A drone's slide-in battery needs a base that carries its cells and runs in the aircraft's guides. One for each battery, 120 a year.

Lengths are from the battery's front edge, widths from its centre line:
- Two lithium polymer packs, each 91 wide, 200 long and 2.45 kg, centred at 113 and 315 mm. They are bonded down.
- A sheet-metal cover, 420 mm long, is bonded on top by flanges 0.8 mm thick that reach 60.6 mm each side.
- Plastic guides on both sides, from 10 to 150 mm and from 260 to 400 mm. Their grooves are 2.8 mm high, and the groove bottoms are 61.3 mm from the centre line. Base and flange share the groove.
- The tail enters first, pushed by hand several times a day.
- Load: a 5.5 kg battery at twice its weight, 108 N.

Base and cover flange together must slide in a 2.8 mm groove. A 1.5 mm sheet plus the 0.8 mm flange makes 2.3 mm, which leaves half a millimetre for adhesive and play. The width of 122 mm leaves 0.3 mm each side.

Nothing needs forming, so the part is a flat laser-cut blank in 5052. The bonded cover makes a box of it, and the box gives the stiffness along its length.

The sheet is unbroken under the packs. Four windows of 60 × 76 mm, two under each pack, would save about 72 g, but they would leave the soft cells bare from below: set down on a sharp stone, the battery could be pierced and catch fire. The closed sheet also gives each pack its whole underside for the bond. The tail corners are rounded to 3 mm because they meet the guides first, and the front corners to 1 mm. A small tongue stands 5 mm out at the tail.

Paint would scrape off in the grooves and weaken the bonds, so the sliding edges and bonded faces are masked.

CAD program (CadQuery, mm):

```python
"""Battery floor. Its front edge lies at y = -205, and the packs go on its upper face. It has no windows, so that it shields them from below."""

import cadquery as cq

BATTERY_Y = (-205, 215)
FLOOR_HALF = 61
FLOOR_T = 1.5


def both_sides(half):
    """A whole outline from its right half."""
    return half + [(-x, y) for x, y in reversed(half)]


(front, end), w = BATTERY_Y, FLOOR_HALF

floor = (
    cq.Workplane("XY")
    .polyline(both_sides([(w, front), (w, end), (12, end), (10, end + 5)]))
    .close()
    .extrude(FLOOR_T)
)

# Root and tip of the rear tab
floor = (
    floor.edges("|Z")
    .edges(cq.selectors.BoxSelector((-13, end - 1, -1), (13, end + 1, FLOOR_T + 1)))
    .fillet(1)
)
floor = floor.edges("|Z").edges(">Y").fillet(2)

# Rear and front corners
floor = floor.edges("|Z").edges("<X or >X").edges(">Y").fillet(3)
floor = floor.edges("|Z").edges("<Y").fillet(1)

result = floor
```
